This panel closes one side of a UPS cabinet against dust and dripping water (IP51) in rooms of up to 40 °C, and carries no frame load; two per cabinet make 1,600 a year. With x from the cabinet's middle, y from its front and z from the ground, it stands flush at x 261.5 mm between the base, whose top is at z 82, and the roof's skirt, which ends at z 1440 and reaches back to y 816.5. Posts behind it fill y 1.5 to 61.5 and 752.5 to 812.5 out to x 258, with M5 threads at x 249, z 130, 550, 970 and 1390 in their front and rear faces, and the front and rear cover plates end at x 241.5. A wire from the frame earths the panel on an M5 stud with a 13 mm collar, welded on inside at y 620, z 1300 (on the left side, at y 196.5).

All fixing is done through the front and rear edges, so the outer face has no hole for water to enter. The panel is 1.5 mm DC01, laser-cut, folded on a long brake and powder-coated. The earth stud, which the program leaves out, is welded on before coating, and its thread and collar are masked. Its front and rear flanges are 19 mm deep and stop 1 mm short of the cover plates. Each has four 7 mm holes, 12.5 mm from the outer face.

The front flange is screwed tight. The rear one stands 2.5 mm behind its post and rides on screws with a 6 mm shoulder, so an error in the 816.5 mm length does not strain the panel. Lips of 15 mm stiffen the top and bottom edges. They stop 66 mm short of the corners, because they would otherwise run into the posts; 4.5 mm stay clear in front and 2 mm behind. Seams of 1 mm part the panel from the base's top and the roof's skirt. In the last 66 mm before each corner, a sheet that ended at the lips' bends would stop 3 mm short and leave a seam of 4 mm, too open for IP51. So the web and its front and rear flanges run on there to the full height of 1356 mm. A laser-cut slit at each end of the lips, 0.5 mm wide and 3.5 mm deep, reaches 0.5 mm past the bend, so that the sheet doesn't tear when the lip is folded. Front and rear are alike, so the same panel, turned round, fits the other side.

CAD program (CadQuery, mm):

```python
"""Side panel. Origin: on its outer face (x 261.5 in the cabinet), halfway along its length (y 408.25), at the base's top (z 82)."""

import cadquery as cq

HEIGHT, WIDTH = 1490, 523
DEPTH = 838  # from the fascia
SKIN_T = 1.5
FASCIA_Y = -24
HALF, BACK = WIDTH / 2, DEPTH + FASCIA_Y
FLOOR_GAP, BASE_SKIRT = 42, 40
BASE_Z = FLOOR_GAP + BASE_SKIRT
ROOF_SKIRT, SEAM = 50, 1
SKIN_PLAY = 2.5
SKIN_BACK = BACK + SKIN_PLAY
SKIN_HOLE = 7
PLATE_HALF = 241.5
SKIN_SCREW_X = 249
SIDE_SCREW_Z = (130, 550, 970, 1390)
SIDE_LIP, SIDE_LIP_INSET = 15, 66
LIP_SLIT = 0.5  # at each end of the lips, and as far past their bends


def channel(width, length, t, lip):
    """A sheet along Z with its outer face on x = 0, and a flange of the height lip towards -X at each side."""
    outside = (
        cq.Workplane("XY")
        .box(lip, width, length)
        .translate((-lip / 2, 0, 0))
        .edges("|Z and >X")
        .fillet(2 * t)
    )
    inside = (
        cq.Workplane("XY")
        .box(lip, width - 2 * t, length)
        .translate((-lip / 2 - t, 0, 0))
        .edges("|Z and >X")
        .fillet(t)
    )
    return outside.cut(inside)


lip = HALF - PLATE_HALF - SEAM
bottom, top = SEAM, HEIGHT - ROOF_SKIRT - SEAM - BASE_Z
height, middle = top - bottom, (top + bottom) / 2

# the web with its front and back flanges, which keep the full height at the corners
side = channel(SKIN_BACK, height, SKIN_T, lip)

# room for the bends of the other two, and for the slits at their ends
bends = (
    cq.Workplane("YZ")
    .pushPoints([(0, -height / 2), (0, height / 2)])
    .rect(SKIN_BACK - 2 * (SIDE_LIP_INSET - LIP_SLIT), 2 * (2 * SKIN_T + LIP_SLIT))
    .extrude(-SKIN_T)
)
side = side.cut(bends)

# the bottom and top flanges, short of the corners
side = side.union(
    channel(height, SKIN_BACK - 2 * SIDE_LIP_INSET, SKIN_T, SIDE_LIP)
    .rotate((0, 0, 0), (1, 0, 0), 90)
).translate((0, 0, middle))

# screw holes through the front and back flanges
holes = (
    cq.Workplane("XZ", origin=(0, SKIN_BACK / 2, 0))
    .pushPoints([(SKIN_SCREW_X - HALF, z - BASE_Z) for z in SIDE_SCREW_Z])
    .circle(SKIN_HOLE / 2)
    .extrude(SKIN_BACK)
)

result = side.cut(holes)
```
